- Job: keep the upper bearing of a fast spindle in its housing, and lead purge gas to the shaft.
- Datum: top face of the motor housing, flat out to 52 mm diameter.
- The bearing's outer ring is flush with that face: 28 mm outside, 23.2 mm inside, outer edges chamfered 0.3. The bearing lies in damping rings and can stray 0.05 mm to each side, and the collar with it.
- A collar turns inside at 48,000 rpm: 16 mm across up to 1.5 mm above the face, 25 mm from there up.
- Three 3.3 mm gas holes open in the face, 18.5 mm from the axis at 60°, 180° and 300°. Their gas should leave only along the collar.
- Three M3 threads are cut in the face, 18.5 mm from the axis at 0°, 120° and 240°.
- The rotor turns overhead. Within 59 mm diameter there is 9.5 mm of height.
- Thrust up to 80 N, away from the housing, in a bump.
- Fore-vacuum; 300 a year.

A flat ring of 6061-T6, 44 mm across and 4 mm thick, is turned and then drilled and slotted.

The bore does two jobs. At 25.6 mm it leaves 0.3 mm round the collar, narrow enough to make purge gas a barrier against dirty gas. It also still overlaps the bearing's outer ring by about 0.9 mm inside the ring's chamfer, which is what holds the bearing.

Three channels, 4 mm wide and 1.5 mm deep, run from above the gas holes to the bore. They lie in the face that meets the housing and meet the collar where it is only 16 mm across, so gas spreads round it before rising through the gap.

Three M3 screws sit midway between the channels. At 80 N each carries 27 N. Their heads end 7 mm above the housing, 2.5 mm under the rotor.

Nothing but these screws centres the cover, and their 3.4 mm holes let it shift 0.2 mm. The collar can stray another 0.05 mm, so only 0.05 mm of the gap is sure, and small errors in the holes' places can use that up: with the cover left so, the collar may rub at full speed. Before the screws are tightened, the cover is therefore centred with a 0.2 mm shim strip laid once right round the collar, which is pulled out afterwards. That keeps at least 0.2 mm open on every side; three separate strips would let the cover slip toward the space between two of them. Even if the collar then strays from one side right to the other, 0.1 mm is left. The centring waits until the shaft's lower bearing is held too: before that, the shaft can lean in the damping rings and carry the collar about 0.1 mm off centre.

The part in CadQuery (millimetres):

```python
"""Bearing cover. It is fitted channels down.

Once the lower bearing is held, the cover is centred with a 0.2 shim strip right round the collar.
The screws are then tightened and the strip is pulled out.
"""

import cadquery as cq

FINE = 0.3
CLEAR = {3: 3.4, 4: 4.5, 5: 5.5}
COLLAR_D = 25
COVER_D, COVER_BORE, COVER_H, COVER_SCREWS = 44, COLLAR_D + 0.6, 4, (18.5, 3, 0)
BYPASS = (18.5, 3, 60)
BYPASS_W = 4
BYPASS_H = 1.5

cover = (
    cq.Workplane("XY")
    .circle(COVER_D / 2)
    .extrude(COVER_H)
    .edges("%CIRCLE")
    .chamfer(FINE)
    .faces(">Z")
    .workplane(origin=(0, 0, COVER_H))
    .hole(COVER_BORE)
)

radius, count, start = COVER_SCREWS
cover = (
    cover.faces(">Z")
    .workplane(origin=(0, 0, COVER_H))
    .polarArray(radius, start, 360, count)
    .hole(CLEAR[3])
)

# Each channel starts inside the bore and ends on the bypass radius
radius, count, start = BYPASS
cover = (
    cover.faces(">Z")
    .workplane(origin=(0, 0, COVER_H))
    .polarArray(radius * 3 / 4, start, 360, count)
    .slot2D(radius / 2 + BYPASS_W, BYPASS_W)
    .cutBlind(-BYPASS_H)
)

result = cover
```
